- In a robot's wrist, connects the output cup of a strain wave gear to the tool flange behind which it sits, and holds the flange's bearing. 300 a year.
- Datum: the flange's inner end face.
- Flange: Ø40 at this end, with a Ø16 bore 5 deep and eight M3 threads on a 24 circle.
- Bearing: crossed roller, bore 40. Its inner ring is level with the datum and must be held on the flange; its face may be touched up to Ø50.
- Cup: its thick centre is Ø32, with a Ø16 bore 4.3 deep, and lies 2.7 mm from the datum. Round it the cup's thin floor, which flexes, stands 1 mm further back.
- A 0.2 mm friction shim, Ø48, goes on either side.
- Eight M3 screws pass through cup and hub into the flange. Peak torque 55 N m, carried by friction.
- Cup and flange must run true to each other. Works in grease.

The gap settles the thickness: 2.7 less two shims of 0.2 leaves a disc of 2.3 mm. So thin a disc, squeezed by eight screws, should be strong steel, and I turn it from 42CrMo4 bar.

The disc is Ø48. It overlaps the bearing's inner ring by 4 mm all round, so the screws that drive the flange also hold the ring on it, and no separate nut is needed.

A 4 mm long pilot stands on each side, 0.03 under 16 mm. They centre the cup and the flange on each other, and neither reaches the bottom of its bore. The hub has no bore of its own.

Eight 3.4 mm holes on the 24 circle let the M3 screws pass. The torque goes through the shims, not through the screws' shanks.

The part in OpenSCAD (millimetres):

```openscad
// Twist hub. z = 0 is the end of the pilot that enters the cup; the datum, the flange's inner end face, lies at z = 6.5.

$fn = 96;
eps = 0.01;

LEAD_IN = 0.5;
SMALL_LEAD_IN = 0.3;
SLIP = 0.03;
CLEAR_3 = 3.4;
FRICTION_T = 0.2;
WAVE_20_CUP = 21.3;
WAVE_20_BORE = 16;
WAVE_20_BOSS_CIRCLE = 24;
CUP_SCREWS = 8;
FLANGE_BEARING = [40, 65, 10];
TWIST_SPLINE = 58;
NOSE_END = 92;
TWIST_CUP = TWIST_SPLINE + WAVE_20_CUP;
FLANGE_START = NOSE_END - FLANGE_BEARING[2];

TWIST_PILOT_D = WAVE_20_BORE - SLIP;
TWIST_PILOT_T = 4;
TWIST_HUB_D = 48;
TWIST_HUB_T = FLANGE_START - TWIST_CUP - 2 * FRICTION_T;

// Places its children evenly on a circle of diameter d.
module ring(d, count) {
    for (k = [0 : count - 1])
        rotate([0, 0, 360 * k / count])
            translate([d / 2, 0, 0])
                children();
}

// The flange between its two pilots, with a lead-in on each edge that stands out.
module turned() {
    pilot_r = TWIST_PILOT_D / 2;
    hub_r = TWIST_HUB_D / 2;
    bottom = TWIST_PILOT_T;
    top = bottom + TWIST_HUB_T;
    length = top + TWIST_PILOT_T;

    rotate_extrude()
        polygon([
            [0, 0],
            [pilot_r - LEAD_IN, 0],
            [pilot_r, LEAD_IN],
            [pilot_r, bottom],
            [hub_r - SMALL_LEAD_IN, bottom],
            [hub_r, bottom + SMALL_LEAD_IN],
            [hub_r, top - SMALL_LEAD_IN],
            [hub_r - SMALL_LEAD_IN, top],
            [pilot_r, top],
            [pilot_r, length - LEAD_IN],
            [pilot_r - LEAD_IN, length],
            [0, length]
        ]);
}

difference() {
    turned();

    // flexspline screws
    translate([0, 0, TWIST_PILOT_T - eps])
        ring(WAVE_20_BOSS_CIRCLE, CUP_SCREWS)
            cylinder(d = CLEAR_3, h = TWIST_HUB_T + 2 * eps);
}
```
